This piece joins a drone's rotor arm to its folding hinge; 8,000 a year. Datum: the arm tube's axis, x outboard, y to the side it folds to, z along the hinge pin.

The 10 mm pin stands at x 0, y 24. It runs in two bought flanged bushes, 12 mm outside, 15 mm long, flange 0.95 mm, between fork cheeks 62 mm apart. When open, the arm rests on the fork's back wall, a plane 35 mm behind the pin whose normal lies 40° from x toward y.

The carbon tube, 50 mm outside and 46 inside, starts at x 46 and has an M5 cross hole along z at x 110. A latch lever 35.8 mm wide pivots on an M6 bolt at x 86, y −52.

Two 6 mm power leads, signal leads and a 12 mm hose pass through. The rotor, 767 mm from the pin, lifts up to 500 N. Expect rain and spray.

Hinge boss, tube socket, stop and lever lugs meet here at odd angles, so at 8,000 a year I die-cast them in one piece of A380. Only the socket, the holes and the boss's two end faces are machined.

The tube sits 72 mm deep in a socket bored to 50.1 mm, which leaves a thin bond line, and a cross bolt secures it. Around it the body is 60 mm across. At the socket's inner end it carries 500 x 721 / 10,900 = 33 MPa.

The boss is 60 mm high; with both flanges it fills the 62 mm fork to within 0.1 mm. Die casting can't hold that across the parting line, so the boss is cast 61 mm high, with 0.5 mm to spare on each end, and faced to 60 mm. The bushes' centres are 45 mm apart, so each takes 500 x 767 / 45 = 8.5 kN, or 57 MPa on its bore.

The body is hollow and open at the back. Beside the boss about 34 mm stays free for leads and hose. Its back is cut to the plane of the fork's wall, as the stop. Two lugs, nearly 5 mm thick, hold the lever between them.

The model, in build123d:

```python
"""Arm root."""

from collections import namedtuple
from functools import cache
from math import radians, tan
from build123d import *

Bore = namedtuple("Bore", "at along d depth kind", defaults=["plain"])
Gate = namedtuple("Gate", "at out wide in_core in_cavity")
UP, DOWN = (0, 0, 1), (0, 0, -1)
SIDES = (1, -1)
CLEAR = {3: 3.4, 4: 4.5, 5: 5.5, 6: 6.6, 8: 9}
PITCH = {3: 0.5, 4: 0.7, 5: 0.8, 6: 1, 8: 1.25, 10: 1.5}
DIE_DRAFT = 1.5
CORE_DRAFT = 3
CUT = Mode.SUBTRACT
ALONG_X = Plane.YZ  # sketch in (y, z), height along +x
ARM_SPLAY = 50
PIN_OFFSET = 24
ARM = Rot(0, 0, ARM_SPLAY) * Pos(0, -PIN_OFFSET, 0)
FORK_FACE = -35
FORK_GAP = 31
TUBE_D, TUBE_BORE, TUBE_X = 50, 46, (46, 790)
ROOT_D, ROOT_END, ROOT_BOSS, ROOT_BOLT_X, ROOT_PAD = 60, 118, 25, 110, 31.5
BUSH_D = 12
BUSH_FLANGE = 0.95
LEVER_AT = (86, -52)
LUG_GAP = 18
LUG_TOP = 23


def slope(angle):
    return tan(radians(angle))


def oblong(x0, x1, y0, y1):
    return [(x0, y0), (x1, y0), (x1, y1), (x0, y1)]


def inset(corners, by):
    """The outline with every side moved inward."""
    ring = list(zip(corners[-1:] + corners[:-1], corners, corners[1:] + corners[:1]))
    hand = 1 if sum(b[0] * c[1] - c[0] * b[1] for _, b, c in ring) > 0 else -1
    moved = []
    for a, b, c in ring:
        before, after = (Vector(b) - Vector(a)).normalized(), (Vector(c) - Vector(b)).normalized()
        step = Vector(0, 0, hand).cross(before + after) * (by / (1 + before.dot(after)))
        moved.append((b[0] + step.X, b[1] + step.Y))
    return moved


def contour(corners, z=0, radius=0):
    wire = Wire.make_polygon([(x, y, z) for x, y in corners])
    return Face(wire).fillet_2d(radius, wire.vertices()).outer_wire() if radius else wire


def prism(corners, z0, z1, draft=0, radius=0, on=Plane.XY, lean=(0, 0)):
    """The outline extruded from z0 to z1. It narrows by the draft on the way, and leans by so much in x and y for each mm."""
    if not draft and lean == (0, 0):
        return on * Solid.extrude(Face(contour(corners, z0, radius)), (0, 0, z1 - z0))
    less = abs(z1 - z0) * slope(draft)
    far = [(x + lean[0] * (z1 - z0), y + lean[1] * (z1 - z0)) for x, y in inset(corners, less)]
    return on * Solid.make_loft([contour(corners, z0, radius), contour(far, z1, radius and max(radius - less, 0.3))], ruled=True)


def post(at, d, z0, z1, draft=0, on=Plane.XY):
    """A round boss or core pin, d across at z0."""
    base, high = Plane((at[0], at[1], z0), x_dir=(1, 0, 0), z_dir=(0, 0, z1 - z0)), abs(z1 - z0)
    return on * (Solid.make_cone(d / 2, d / 2 - high * slope(draft), high, base) if draft else Solid.make_cylinder(d / 2, high, base))


def turned(profile, on=Plane.XY):
    """The outline (radius, height) revolved."""
    return on * Solid.revolve(Face(Wire.make_polygon([(r, 0, z) for r, z in profile])), 360, Axis.Z)


def drill(holes):
    cores = [hole._replace(d=hole.d - PITCH[hole.d], depth=hole.depth + 4 * PITCH[hole.d]) for hole in holes if hole.kind == "blind"]
    if holes:
        add([Solid.make_cylinder(hole.d / 2, hole.depth, Plane(hole.at, z_dir=hole.along)) for hole in [*holes, *cores]], mode=CUT)


def gate_room(gate, pull=UP):
    place = Plane(gate.at, x_dir=gate.out, z_dir=pull)
    return [prism(oblong(-0.9, 3, -gate.wide / 2, gate.wide / 2), 0, deep, 2, on=place) for deep in (-gate.in_core, gate.in_cavity) if deep]


def trimmed_gate(gate):
    """The flat land that stays where a large gate is cut off a drafted face."""
    return [room.split(Plane(gate.at, z_dir=gate.out), keep=Keep.BOTTOM).solid() for room in gate_room(gate)]


def spot(place, x=0, y=0, z=0):
    return tuple((place * Pos(x, y, z)).position)


ROOT_TOP = FORK_GAP - BUSH_FLANGE - 0.05
ROOT_HOLES = (Bore((0, PIN_OFFSET, ROOT_TOP), DOWN, BUSH_D - 0.02, 2 * ROOT_TOP, "ream"), Bore((*LEVER_AT, LUG_TOP), DOWN, 6.1, 2 * LUG_TOP),
              Bore((ROOT_BOLT_X, 0, ROOT_PAD), DOWN, CLEAR[5], 2 * ROOT_PAD))
ROOT_SEAT, ROOT_GATE = TUBE_D + 0.1, Gate((0, PIN_OFFSET + ROOT_BOSS / 2 + 0.7, 0), (0, 1, 0), 4.5, 5, 5)


def root_cores(as_cast):
    """The tube's socket, which is cast small and bored, the open back, and the gap between the lever's lugs."""
    seat = [(ROOT_SEAT / 2 - 1.4, TUBE_X[0]), (ROOT_SEAT / 2 - 0.3, ROOT_END)] if as_cast else [(ROOT_SEAT / 2, TUBE_X[0]), (ROOT_SEAT / 2, ROOT_END)]
    front = turned([(0, 0), (TUBE_BORE / 2, 0), (TUBE_BORE / 2 + 0.6, TUBE_X[0]), *seat, (90, ROOT_END), (90, 170), (0, 170)], ALONG_X)
    stop = [spot(ARM.inverse(), x, FORK_FACE)[:2] for x in (21, 75)]
    back = [post((0, 0), TUBE_BORE, 0, -30, -DIE_DRAFT, on=ALONG_X), prism([(stop[0][0], 70), *stop, (-70, stop[1][1]), (-70, 70)], -60, 60)]
    lugs = prism([(-12, -LUG_GAP + 0.4), (-12, LUG_GAP - 0.4), (-100, LUG_GAP + 0.9), (-100, -LUG_GAP - 0.9)], 56, 107, on=ALONG_X)
    return [front], back, [lugs]


@cache
def make_arm_root(as_cast=False):
    r, (x, y) = ROOT_D / 2, LEVER_AT
    boss_top = ROOT_TOP + 0.5 * as_cast  # both ends of the boss are faced
    with BuildPart() as root:
        add(turned([(0, -20), (r, -20), (r, 95), (r + 2.5, 97), (r + 2.5, 101), (r - 0.5, 103), (r - 0.5, ROOT_END + 2), (0, ROOT_END + 2)], ALONG_X))
        front, back, _ = root_cores(as_cast)
        for up in SIDES:
            add(prism([(60, -14), (104, -14), (x + 11, y - 4), (x + 5, y - 11), (x - 5, y - 11), (x - 11, y - 4)], up * (LUG_GAP - 1.5), up * LUG_TOP, CORE_DRAFT))
            add(post((ROOT_BOLT_X, 0), 13, up * 26, up * ROOT_PAD, 5))
            add(prism(oblong(20, 44, -6, 6), up * 27, up * (FORK_GAP - 0.3), 5))
        add(root_cores(as_cast)[2][0].cut(post((0, 0), ROOT_D, 40, 97, on=ALONG_X), turned([(0, 94), (r, 94), (r, 95), (r + 2.5, 97), (r + 2.5, 101), (r - 0.5, 103), (r - 0.5, 110), (0, 110)], ALONG_X)), mode=CUT)
        add(front + back, mode=CUT)
        for up in SIDES:
            add(post((0, PIN_OFFSET), ROOT_BOSS + 1.4, 0, up * boss_top, DIE_DRAFT))
        add(trimmed_gate(ROOT_GATE))
        add([post((0, PIN_OFFSET), BUSH_D - 0.6, up * boss_top, 0, 1.2) for up in SIDES], mode=CUT)
        drill([] if as_cast else ROOT_HOLES)
    return root.part


result = make_arm_root()
```
